- Lets a finger work a slide switch that sits deep inside a toy's battery bay.
- Datum: inner face of the bay's floor, on the switch's axis, z up, mm.
- Switch lever: 1.5 square, pointing down, tip at z 0.55, switch body from z 8.55 up. It moves 1 each way along y.
- Floor: 0.75 thick, with a slot 3.0 wide and 5.8 long, centred.
- A removable door begins 2.8 to one side of the axis.
- It must be easy to find by touch, keep the slot covered in both positions, and stay on the lever without glue.
- Dry indoor use; 200,000 a year.

The lever ends just inside the floor, so the finger needs a knob that reaches through the slot. I mould knob, cover and socket as one piece in ABS, which is stiff enough for a small press fit.

The knob is 2.4 x 3 mm and stands about 1 mm out of the floor. With 2 mm of travel it uses 5 mm of the 5.8 mm slot, so the switch's own detents set the two positions.

A flange of 4.6 x 9 mm rides 0.3 mm above the floor. At either end of travel it still overlaps the slot by 0.6 mm, and it clears the door by 0.5 mm.

A square sleeve takes 3.4 mm of the lever. Four small ribs, one on each flat, are 0.1 mm tight and flatten as it is pushed on. The sleeve's mouth is chamfered so that it finds the lever.

The model, in FreeCAD:

```python
"""Switch slider. The origin is on the flange's underside, 0.3 mm above the inner face of the bay's floor; z is up."""

import math

import FreeCAD as App
import Part
from FreeCAD import Vector

ABS_WALL = 1.1
DRAFT = 1
CRUSH, CRUSH_RIB_D, SEAT_PLAY = 0.1, 0.6, 0.05  # a side: press fits grip on narrow ribs that flatten, in a seat with play
LEAD_IN = 0.2
LEVER_W = 1.5
SLIDER_FLANGE, SLIDER_NUB, SLIDER_SLEEVE_H, SLIDER_SOCKET_H = (4.6, 9), (2.4, 3, 2.1), 3.65, 3.4


def edges_at(shape, z):
    return [e for e in shape.Edges if all(abs(v.Z - z) < 1e-3 for v in e.Vertexes)]


def inner_edges(shape, z):
    """The edges of the holes and islands in the largest flat face at z."""
    face = max((f for f in shape.Faces if abs(f.CenterOfMass.z - z) < 1e-3), key=lambda f: f.Area)
    return [e for wire in face.Wires if not wire.isSame(face.OuterWire) for e in wire.Edges]


def rounded(length, width, r, z=0):
    x, y = length / 2 - r, width / 2 - r
    centres = [(x, y), (-x, y), (-x, -y), (x, -y)]
    arcs = [
        Part.makeCircle(r, Vector(cx, cy, z), Vector(0, 0, 1), 90 * i, 90 * (i + 1))
        for i, (cx, cy) in enumerate(centres)
    ]
    edges = []
    for arc, following in zip(arcs, arcs[1:] + arcs[:1]):
        edges += [arc, Part.makeLine(arc.Vertexes[-1].Point, following.Vertexes[0].Point)]
    return Part.Wire(edges)


def drafted(length, width, r, z_root, z_end, angle=DRAFT):
    """The rounded plan, extruded from z_root to z_end, narrowing by the draft."""
    inset = abs(z_end - z_root) * math.tan(math.radians(angle))
    root = rounded(length, width, r, z_root)
    end = rounded(length - 2 * inset, width - 2 * inset, r - inset, z_end)
    return Part.makeLoft([root, end], True, True)


def crush_ribs(d, z_root, z_end, count=3, start_angle=0, rib_d=CRUSH_RIB_D, crush=CRUSH):
    """Round ribs that a part of size d flattens as it is pressed in from z_end."""
    rib = Part.makeCylinder(rib_d / 2, z_end - z_root, Vector((d + rib_d) / 2 - crush, 0, z_root))
    rib = rib.makeChamfer(rib_d / 3, edges_at(rib, z_end))
    return [rib.rotated(Vector(0, 0, 0), Vector(0, 0, 1), start_angle + i * 360 / count) for i in range(count)]


slider = Part.Face(rounded(*SLIDER_FLANGE, 0.8)).extrude(Vector(0, 0, ABS_WALL))
sleeve = drafted(LEVER_W + 2 * ABS_WALL, LEVER_W + 2 * ABS_WALL, 0.6, 0, SLIDER_SLEEVE_H)
nub = drafted(*SLIDER_NUB[:2], 0.5, 0, -SLIDER_NUB[2])
slider = slider.fuse(sleeve).fuse(nub).removeSplitter()
slider = slider.makeFillet(0.3, edges_at(slider, -SLIDER_NUB[2]))

socket_w = LEVER_W + 2 * SEAT_PLAY
socket = Part.makeBox(
    socket_w, socket_w, SLIDER_SOCKET_H, Vector(-socket_w / 2, -socket_w / 2, SLIDER_SLEEVE_H - SLIDER_SOCKET_H)
)
slider = slider.cut(socket)
slider = slider.makeChamfer(LEAD_IN, inner_edges(slider, SLIDER_SLEEVE_H))
ribs = crush_ribs(LEVER_W, SLIDER_SLEEVE_H - SLIDER_SOCKET_H, SLIDER_SLEEVE_H - 0.4, count=4)
slider = slider.multiFuse(ribs).removeSplitter()

result = slider
Part.show(result)
```
